Inside a waste bin, at its left wall, two lid fittings need firm lower pivots. The front lid's gas spring pushes with 80 N; the rear lid's stay pulls with up to 1.3 kN, up and to the rear, when someone shoves the open lid.

Measure from the outside of the bin's front wall, and down from the bin's highest edge. The spring's pivot is at 340.4 mm and 183.3 mm down; the stay's at 718 mm and 118 mm down. Both take M6 threads and sit on an upright plane 59.3 mm inside the left wall, which is only 1.2 mm thick. Front and rear walls are 937.6 mm apart inside.

Bags slide past, and the bin is hosed out daily, so nothing may lodge behind the part. No one can reach behind it later. We make 150 bins a year.

A 1.2 mm wall would give way under 1.3 kN, so the load goes to the bin's ends. The part is a channel of 2 mm DC01, laser-cut and bent, that runs from front wall to rear wall. Its web is 64 mm wide and lies in the pivots' plane; its two legs reach the side wall. Welded on all round, it makes a closed box that holds no dirt.

The rail rises towards the rear by about 10°, so that one narrow web passes both pivots, and water on top runs forward. Its ends are cut upright to meet the walls.

Taken as a beam held only at its ends, it sees 1,300 × 718 × 222 / 940 = 220 N m, or about 27 MPa. Both pivots are 8.7 mm holes for M6 clinch nuts, pressed in before the rail is welded.

CAD program (CadQuery, mm):

```python
"""Left pivot rail. x runs along it to the rear, 10.3 degrees up, and through the stay's pivot; y points up across the web, and z away from the left wall.
The origin lies on the web's face, 250.6 behind the outside of the bin's front wall and 202.7 below the bin's highest edge; this rail has no hole there."""

import math
import cadquery as cq

BRACKET = 3  # thickness of the lids' ribs, which hold the upper pivots
CLINCH = {3: (4.2, 6.3, 1.5), 4: (5.4, 7.9, 2), 5: (6.4, 8.7, 2), 6: (8.7, 11, 4)}  # clinch nuts: hole, body, height
SLOPE = 23.5  # of the bin's front lid
SIN, COS = (f(math.radians(SLOPE)) for f in (math.sin, math.cos))
BIN_HALF, BIN_LENGTH, BIN_FRONT_Z, BIN_TOP_Z = 355, 940, 817, 1000
BIN_WALL = 1.2
BORDER = 22
HINGE_X = (-296, 0, 296)
STAY_BIN = (200, -118)  # lower pivot of a stay, from the hinge seam
STRUT_BIN = (290, -136)  # lower pivot of a gas spring, from the hinge seam
PIVOT_RAIL_W, PIVOT_RAIL_T, PIVOT_RAIL_EDGE = 64, 2, 20  # width, thickness, top edge over the x axis
STRUT_X = HINGE_X[-1] - BRACKET / 2  # the lids' ribs run in under the outer hinges
FRONT_SEAM = cq.Plane((0, BORDER * COS, BIN_FRONT_Z + BORDER * SIN), (1, 0, 0), (0, -SIN, COS))
TOP_SEAM = cq.Plane((0, BIN_LENGTH - BORDER, BIN_TOP_Z), (-1, 0, 0), (0, 0, 1))
FRONT_PIVOT, TOP_PIVOT = (seam.toWorldCoords((0, *STAY_BIN)) for seam in (FRONT_SEAM, TOP_SEAM))
PIVOT_LINE = cq.Plane(FRONT_PIVOT, TOP_PIVOT - FRONT_PIVOT, (1, 0, 0))
BIN_WIDTH = 2 * (BIN_HALF - BIN_WALL)  # inside


def flange(start, end, edge, out):
    """A flange with its bend, from x = start to end, off the web's edge at y = edge; out: 1 for the upper edge, -1 for the lower."""
    turn, depth = 2 * PIVOT_RAIL_T, BIN_WIDTH / 2 - STRUT_X
    inner, mid = turn - PIVOT_RAIL_T, math.sqrt(0.5)
    return (
        cq.Workplane("YZ", origin=(start, 0, 0))
        .moveTo(edge, 0)
        .threePointArc((edge + out * turn * mid, turn * mid - turn), (edge + out * turn, -turn))
        .lineTo(edge + out * turn, -depth)
        .lineTo(edge + out * inner, -depth)
        .lineTo(edge + out * inner, -turn)
        .threePointArc((edge + out * inner * mid, inner * mid - turn), (edge, -PIVOT_RAIL_T))
        .close()
        .extrude(end - start)
    )


# Welded to the bin's side as a closed box, and to its front and rear walls; takes the lower pivots of both lids
way, turn = PIVOT_LINE.xDir, 2 * PIVOT_RAIL_T
front, rear = ((y - FRONT_PIVOT.y) / way.y for y in (BIN_WALL + 0.1, BIN_LENGTH - BIN_WALL - 0.1))
lean, low, high = way.z / way.y, PIVOT_RAIL_EDGE - PIVOT_RAIL_W + turn, PIVOT_RAIL_EDGE - turn
corners = [
    (front + low * lean, low),
    (rear + (low - turn) * lean, low),
    (rear + high * lean, high),
    (front + (high + turn) * lean, high),
]
pivots = [PIVOT_LINE.toLocalCoords(p) for p in (FRONT_SEAM.toWorldCoords((0, *STRUT_BIN)), TOP_PIVOT)]

rail = (
    cq.Workplane("XY")
    .polyline(corners)
    .close()
    .extrude(-PIVOT_RAIL_T)
    .pushPoints([(pivot.x, pivot.y) for pivot in pivots])
    .hole(CLINCH[6][0])
    .union(flange(corners[0][0], corners[1][0], low, -1))
    .union(flange(corners[3][0], corners[2][0], high, 1))
)

result = rail
```
